On the carriage of a fast gantry stage, an encoder's read head and a limit switch (18 g together) must ride steadily 0.8 mm off a scale on the beam, which is read to 0.1 µm. This part holds them up from a bar behind the tool plate. Take x from the carriage's middle along the travel, y outward from the beam's face, and z up from the bar's top, which spans y 28 to 48. The head's flat underside is at z 14, 36 mm long about x 85, with M3 screws coming down at x 73 and 97, y 9, and reaching 6 mm below it. Screws of M4 come up through the bar at x 62 and 90, y 38, and stand 8 mm out. A ball block sits below, its top at z -2, and the tool plate begins at y 48. It moves at 1 m/s and 1.6 g; 30 a year.

At 1.6 g the head and switch push with only 0.018 × 15.7 = 0.3 N, so strength is no issue. What matters is that the head doesn't shake against a scale read to a fraction of a micrometre. A solid block is stiffer than a bent sheet and no dearer at 30 a year, so I mill it from 6061-T6. It weighs about 80 g.

The height is given: 14 mm from bar to head. The block is 49 mm long and runs from y 4 to y 47. That keeps it 4 mm off the beam and 1 mm off the tool plate, so it seats on the bar alone. It reaches 24 mm past the bar, 2 mm above the ball block.

The M4 holes are tapped right through, and the screws hold over 8 mm. The M3 threads are 9 mm deep for 6 mm of screw, with the tap drill going through so that chips fall out.

The model, in CadQuery:

```python
"""X head bracket.

x is the brief's, to the right as one faces the beam. y runs the other way from the brief's, toward the beam,
whose face is at y -90 here. The bar's top is at z 39.
"""

import cadquery as cq


def row(count, pitch, middle=0):
    return [middle + (k - (count - 1) / 2) * pitch for k in range(count)]


PITCH = {3: 0.5, 4: 0.7, 5: 0.8, 6: 1, 10: 1.5, 16: 2, 20: 2.5}
BLOCK = {20: (30, 4.6, 44, 77.5, 50.5, 36, 32, 6), 15: (28, 4.3, 34, 61.4, 39.4, 26, 26, 5)}
X_SCALE_Z = 57
X_HEAD_AT = 85
HEAD_L = 36
HEAD_W = 8
HEAD_HOLES, HEAD_HOLE_Z = row(2, 24), 9
HANGER_IN = 4
BEAM_FRONT = -90
X_RAIL_Z = row(2, 160, 100)
SPACER_W = 38
SPACER_T = 20
PLATE_BACK = BEAM_FRONT - BLOCK[15][0] - SPACER_T
X_HEAD_BOLTS = (62, 90)

low, top = X_RAIL_Z[0] + SPACER_W / 2, X_SCALE_Z - HEAD_W / 2
x0, x1 = X_HEAD_BOLTS[0] - 8, X_HEAD_AT + HEAD_L / 2
y0, y1 = PLATE_BACK + 1, BEAM_FRONT - HANGER_IN

bracket = (
    cq.Workplane("XY")
    .box(x1 - x0, y1 - y0, top - low, centered=False)
    .translate((x0, y0, low))
    .faces(">Z")
    .workplane(origin=(0, 0, top))
    .pushPoints([(X_HEAD_AT + x, BEAM_FRONT - HEAD_HOLE_Z) for x in HEAD_HOLES])
    .cboreHole(3 - PITCH[3], 3, 9)
    .faces(">Z")
    .workplane(origin=(0, 0, top))
    .pushPoints([(x, PLATE_BACK + SPACER_T / 2) for x in X_HEAD_BOLTS])
    .hole(4)
)

result = bracket
```
